Each time a burette refills, reagent rises through this valve at 1.7 ml/s, and while it doses the valve must hold back 1 bar, or 5 bar at stall, with a loose 4 mm glass ball. It hangs upright in a pocket of the valve block, M10 x 1; measured down from the pocket's ceiling, the first 2.5 mm are plain and 9 mm across, the thread runs on to 11.5 mm, and the ceiling has a 3 mm port 1.5 mm off the axis. Below, it takes a suction tube of 6 mm outside diameter, may reach 26.5 mm down, and has to fit a bottle neck of 30 mm bore centred 8.4 mm to one side, with a second valve 13.3 mm away; it meets water, ethanol, dilute acid and alkali, is steamed at 121 °C, and 2,000 are needed a year.

The valve hangs upright, so the ball can close by its own weight and needs no spring. It lies on a 45° cone above a 2.5 mm throat. Three ribs guide it with 0.15 mm of play, and the liquid passes between them in a chamber 5.8 mm wide. The ball rises 1.9 mm to the pocket's ceiling. The port there lies to one side, so the ball can't plug it.

ETFE bears the reagents and the steam and, unlike PTFE, can be injection moulded. The bore widens both ways from the throat, so a core pin from each end forms it.

The nose is 3 mm long, 0.5 mm more than the pocket's plain end, so its face seals on the ceiling before the thread runs out.

The tube is gripped 0.1 mm tight on a land of only 1.5 mm, which keeps the push light. A cone behind the land wedges a tube that is undersize. A 9 mm hexagon takes the spanner and stays within the neck.

CAD program (build123d, mm):

```python
"""Suction valve, drawn upside down: z = 0 is the nose's face, on the pocket's ceiling, and z runs down from there. The ball lies on a cone by its weight, between three ribs."""

from build123d import *

TIGHT = 0.1
PORT = 3
VALVE_D = 10
POCKET = 11.5
POCKET_THREAD = 9
NOSE_D = 8.8
HEX = 9
BALL_D = 4
CHAMBER_D = 5.8
SEAT_BORE = 2.5
INLET_L, INLET_HEX, INLET_SOCKET, INLET_SEAT = 26, 12, 17, 5.5
GRIP_L, WEDGE_L = 1.5, 2.5  # the tube's socket grips on a short land, and ends in a cone
RISER_D = 6


def outline(points, plane=Plane.XY):
    """A polygon; a third number rounds that corner."""
    with BuildSketch(plane) as sketch:
        Polygon(*[p[:2] for p in points], align=None)
        for x, y, radius in (p for p in points if len(p) == 3):
            fillet(sketch.vertices().sort_by_distance((x, y, 0))[0], radius)
    return sketch.sketch


def revolved(profile):
    """A profile of (radius, height) turned about z."""
    with BuildPart() as body:
        revolve(outline(profile, Plane.XZ), Axis.Z)
    return body.part


def spanner_hex(start, end, size=HEX):
    with BuildPart() as hexagon:
        with BuildSketch(Plane.XY.offset(start)):
            RegularPolygon(size / 2, 6, major_radius=False)
        extrude(amount=end - start, taper=0.6)
    return hexagon.part


def tube_socket(d, floor, mouth):
    """The land takes the tube's end with about 20 N; a tube at its least size goes on until it wedges in the cone."""
    r = (d - TIGHT) / 2
    return revolved([(0, floor - WEDGE_L), (r - 0.2, floor - WEDGE_L), (r, floor), (r, floor + GRIP_L), (r + 0.1, floor + GRIP_L + 0.6), (r + 0.25, mouth), (0, mouth)])


def ball_ribs(profile):
    with BuildPart() as ribs:
        for angle in (0, 120, 240):
            extrude(Rot(0, 0, angle) * outline(profile, Plane.XZ), 0.45, both=True)
    return ribs.part


nose, rib = POCKET - POCKET_THREAD + 0.5, BALL_D / 2 + 0.15
with BuildPart() as valve:
    add(revolved([(0, 0), (NOSE_D / 2, 0), (NOSE_D / 2, nose), (VALVE_D / 2, nose), (VALVE_D / 2, INLET_HEX), (0, INLET_HEX)]))
    add(spanner_hex(INLET_HEX, INLET_L))
    add(revolved([(0, 0), (CHAMBER_D / 2, 0), (CHAMBER_D / 2 - 0.1, INLET_SEAT + 0.1 - (CHAMBER_D - SEAT_BORE) / 2), (SEAT_BORE / 2, INLET_SEAT), (PORT / 2, INLET_SOCKET), (0, INLET_SOCKET)]),
        mode=Mode.SUBTRACT)
    add(ball_ribs([(rib + 0.05, 0), (3.5, 0), (3.5, INLET_SEAT), (rib, INLET_SEAT)]))
    add(tube_socket(RISER_D, INLET_SOCKET, INLET_L), mode=Mode.SUBTRACT)

result = valve.part
```
